This pulley drives the hollow input shaft of a robot arm's base reducer. An HTD 5M belt, 12 mm wide and 340 long, comes from a flanged 40-tooth pulley 70 mm away; the ratio must be 1:1.

The shaft ends in a plain 45 mm outside diameter with a 36 mm bore. Its end face, our datum, has four M3 threads on a 40.5 mm circle. A plastic cable sleeve, 34 mm outside, which turns only slowly with the arm, passes through the shaft and out beyond it, and must never be touched. Peak torque is about 5.8 N·m, at up to 4,500 rpm. The belt arrives already hanging on the motor's pulley and has to slide on along the axis from the free end. The housing is closed and dry. We build 400 arms a year with one in each.

Equal ratio means 40 teeth, 62.5 mm over the tips. The belt must slide on endwise, so this pulley has no flanges; the motor's pulley guides the belt. The teeth are 13.5 mm long for a 12 mm belt.

To save length the pulley sits over the shaft like a cap. A 45 mm bore centres it on the shaft, and a 3 mm web lies on the end face under four M3 screws. At 5.8 N·m they share 5.8 / 0.02025 = 286 N. With about 2 kN of preload each and a friction of 0.15 they hold 1.2 kN, so no key is needed.

The web's hole is 35 mm, which leaves 0.5 mm all round the sleeve. Between the tooth roots and the bore 6.5 mm of metal remain.

It is turned from 6061 bar, light for quick starts, and the grooves are milled.

CAD program (CadQuery, mm):

```python
"""J1 input pulley.

z = 0 is the web's free face, and z points toward the reducer; the shaft's end face, the datum, lies at z = 3.
"""

from math import cos, pi, radians, sin, sqrt
import cadquery as cq

CLEAR = {3: 3.4, 4: 4.5, 5: 5.5, 6: 6.6, 8: 9, 10: 11, 12: 13.5}
shaft, bore = 45, 36
pitch, teeth, width = 5, 40, 12  # 1:1 HTD belt stage
pitch_line, depth, root_r, flank_angle, tip_r = 0.57, 2.2, 1.6, 6, 0.5  # HTD groove; the pitch line stands over the tips
BELT_ROOM = 1.5
PULLEY_WEB = 3

tip_d = round(teeth * pitch / pi - 2 * pitch_line, 2)
top = width + BELT_ROOM
edge = 0.3


def groove_side():
    """One side of the groove that lies on x: where the root's arc and the flank end, the tip's arc's middle and its end."""
    r, a = tip_d / 2, radians(flank_angle)
    along, out = cq.Vector(cos(a), sin(a), 0), cq.Vector(-sin(a), cos(a), 0)
    root = cq.Vector(r - depth + root_r, 0, 0) + out * root_r
    centre = root + out * tip_r
    flank = along * (sqrt((r - tip_r) ** 2 - centre.dot(out) ** 2) - centre.dot(along))
    tip_centre = centre + flank
    radial = tip_centre.normalized()
    middle = tip_centre + (radial - out).normalized() * tip_r
    return [(p.x, p.y) for p in (root, root + flank, middle, radial * r)]


# The (radius, z) points of the outside and the stepped bore, with each projecting corner chamfered
outside_r, web_r, shaft_r = tip_d / 2, (bore - 1) / 2, shaft / 2
section = [
    (outside_r - edge, 0),
    (outside_r, edge),
    (outside_r, top - edge),
    (outside_r - edge, top),
    (shaft_r + edge, top),
    (shaft_r, top - edge),
    (shaft_r, PULLEY_WEB),
    (web_r + edge, PULLEY_WEB),
    (web_r, PULLEY_WEB - edge),
    (web_r, edge),
    (web_r + edge, 0),
]
pulley = cq.Workplane("XZ").polyline(section).close().revolve(360, (0, 0, 0), (0, 1, 0))

# pulley screws
screws = (
    cq.Workplane("XY")
    .polarArray((shaft + bore) / 4, 45, 360, 4)
    .circle(CLEAR[3] / 2)
    .extrude(PULLEY_WEB)
)
pulley = pulley.cut(screws)

root, flank, middle, tip = groove_side()
groove = (
    cq.Workplane("XY")
    .moveTo(*root)
    .lineTo(*flank)
    .threePointArc(middle, tip)
    .lineTo(tip[0] + 1, 0)
    .lineTo(tip[0], -tip[1])
    .threePointArc((middle[0], -middle[1]), (flank[0], -flank[1]))
    .lineTo(root[0], -root[1])
    .threePointArc((outside_r - depth, 0), root)
    .close()
    .extrude(top)
)
grooves = (
    cq.Workplane("XY")
    .polarArray(0, 0, 360, teeth)
    .eachpoint(lambda loc: groove.val().moved(loc))
)

result = pulley.cut(grooves)
```
